Inside an aircraft's nose, this tray carries a battery and payload 66 mm wide, from 8 to 183 mm aft of the front frame's rear face, the datum. The body is about 69 mm wide inside there and 108 at the rear frame, 280 aft. That frame has two slots for 16 mm tabs, centred 28 mm either side of the middle. Eight floor ribs, from 18 to 190 aft, support it and pass up 1.7 kN in a landing. Straps 16 mm wide go round the load at 49, 119 and 175 aft. A hook's nut stands at 159 aft, and a circuit board with holes on 64 x 72 mm is centred at 234. Ahead of the datum, through a 40 mm slot in the frame, it carries a motor controller 40 x 52 mm. A motor 42 mm across must slide back there, its lowest point level with the tray's underside, to 3 mm from the datum. Cooling air must reach the battery. Sixty a year.

The tray is a flat piece with many openings that ties load, ribs and walls together. Laser-cut 3 mm birch plywood suits that: it is light, bonds well and needs no tooling. Its edges follow the body to both walls, so the landing force spreads into them as well as into the battery.

Two tabs, 16 mm wide, enter the rear frame. A tongue 40 mm wide passes the front frame and carries the controller. At the tray's upper face the motor is 2 x √(21² - 18²) = 21.6 mm wide, so a 23 mm slot divides the tongue into two prongs and lets it by.

Six slots of 2.4 x 20 mm take the straps close beside the load. Air passes over and beside the battery; two long slots let a little reach its underside too. A 20 mm hole clears the hook's nut, and a window under the circuit board saves weight between its four screw holes.

CAD program (build123d, mm):

```python
"""Battery tray, its underside at z = 0. y runs forward, and the datum, the front frame's rear face, lies at y = -176."""

from build123d import *

WALL = 1.5
PLY = 3
BOND = 0.15  # glue line between the tray's edge and the body's wall
NOSE_Y = -45.5
SEAM = -590
NOSE = [(NOSE_Y, 23.5, 23.5, 72.5, 119.5, 23, 23), (-80, 30, 29.5, 69, 131, 25, 25), (-130, 37, 35.5, 68, 146, 25, 23),
        (-200, 45, 42, 68, 165, 23, 19), (-280, 52, 46, 67, 180, 21, 15), (-350, 56, 49, 63, 188, 18, 12),
        (-430, 57, 50, 56, 192, 15, 10), (SEAM, 57, 50, 56, 192, 15, 10)]
KEEL_R = 8
HOOK_Y = -335
NOSE_FRAME_Y = -173
WING_FRAME_Y = -456.5
TRAY_Z = 75
TONGUE_Y = -116
TONGUE_HALF = 20
TONGUE_SLOT = 23
TAB, TAB_X = 16, 28
BATTERY = (66, 91, 76)
RANGE_LONG = 45
STRAPS = (-225, -295, -351)
STRAP_WIDE = 16
BATTERY_STOP = (22, 10, 8)
BOARD_Y = -410
BOARD_HOLES = (64, 72)


def steps(a, b, count):
    return [a + (b - a) * k / count for k in range(count + 1)]


def at(rows, s):
    """The row at station s, on curves that pass through the given rows and never overshoot them."""
    rates = [[(v - u) / (b[0] - a[0]) for u, v in zip(a, b)] for a, b in zip(rows, rows[1:])]
    slopes = [rates[0], *([2 * p * q / (p + q) if p * q > 0 else 0 for p, q in zip(a, b)] for a, b in zip(rates, rates[1:])), rates[-1]]
    k = sum((s - r[0]) * (rows[1][0] - rows[0][0]) > 0 for r in rows[1:-1])
    h = rows[k + 1][0] - rows[k][0]
    t = (s - rows[k][0]) / h
    return [(1 + 2 * t) * (1 - t) ** 2 * a + t * (1 - t) ** 2 * h * p + t * t * (3 - 2 * t) * b + t * t * (t - 1) * h * q
            for a, b, p, q in zip(rows[k], rows[k + 1], slopes[k], slopes[k + 1])]


def section(rows, y, inset=0.0):
    """The body's outline at y, as lines and arcs in x and z, drawn inset inside the skin."""
    if rows is NOSE:
        _, low, high, belly, deck, shoulder, bilge = at(rows, y)
        side = [(low, belly, bilge), (high, deck, shoulder)]
    else:
        _, low, high, chine, deck, shoulder, flat, keel = at(rows, y)
        side = [(flat, keel, KEEL_R), (low, chine, KEEL_R), (high, deck, shoulder)]
    corners = side + [(-u, v, r) for u, v, r in reversed(side)]
    points = [Vector(u, v) for u, v, _ in corners]
    normals = [(b - a).normalized().cross(Vector(0, 0, 1)) for a, b in zip(points, points[1:] + points[:1])]
    arcs = [[p - (m + n) * (r / (1 + m.dot(n))) + out * (r - inset) for out in (m, (m + n).normalized(), n)]
            for p, (_, _, r), m, n in zip(points, corners, normals[-1:] + normals, normals)]
    return Wire([e for a, b in zip(arcs, arcs[1:] + arcs[:1]) for e in (Edge.make_three_point_arc(*a), Edge.make_line(a[2], b[0]))])


def room_at(rows, y, z, inset=WALL + BOND):
    """Half the width inside the body, for a tray whose underside lies at z."""
    return min((Face(section(rows, y, inset)) & Edge.make_line((0, h), (100, h))).edges()[0].length for h in (z, z + PLY))


BATTERY_Y = NOSE_FRAME_Y - PLY - BATTERY_STOP[2] - BATTERY[1] / 2


def tray_outline(edge):
    """A tray that meets both walls; edge lists (half width, y) from rear to front."""
    return Face(Wire.make_polygon([*edge, *((-x, y) for x, y in reversed(edge))]))


rear = NOSE_FRAME_Y - PLY
with BuildPart() as tray:
    with BuildSketch():
        add(tray_outline([(room_at(NOSE, y, TRAY_Z), y) for y in steps(WING_FRAME_Y, rear, 9)] + [(TONGUE_HALF, rear), (TONGUE_HALF, TONGUE_Y)]))
        with Locations((-TAB_X, WING_FRAME_Y), (TAB_X, WING_FRAME_Y)):
            Rectangle(TAB, 2 * PLY)
        with Locations((0, NOSE_FRAME_Y - 1)):  # the motor's bell passes between the tongue's prongs
            RectangleRounded(TONGUE_SLOT, 80, 1, align=(Align.CENTER, Align.MIN), mode=Mode.SUBTRACT)
        with Locations([(side * (BATTERY[0] / 2 + 1.2), y) for side in (1, -1) for y in STRAPS]):
            Rectangle(2.4, STRAP_WIDE + 4, mode=Mode.SUBTRACT)
        with Locations([(x, BATTERY_Y - RANGE_LONG / 2) for x in (-14, 14)]):
            SlotOverall(110, 16, rotation=90, mode=Mode.SUBTRACT)
        with Locations((0, HOOK_Y)):
            Circle(10, mode=Mode.SUBTRACT)
        with Locations((0, BOARD_Y)):
            RectangleRounded(44, 56, 10, mode=Mode.SUBTRACT)
            with GridLocations(*BOARD_HOLES, 2, 2):
                Circle(1.65, mode=Mode.SUBTRACT)
    extrude(amount=PLY)

result = tray.part
```
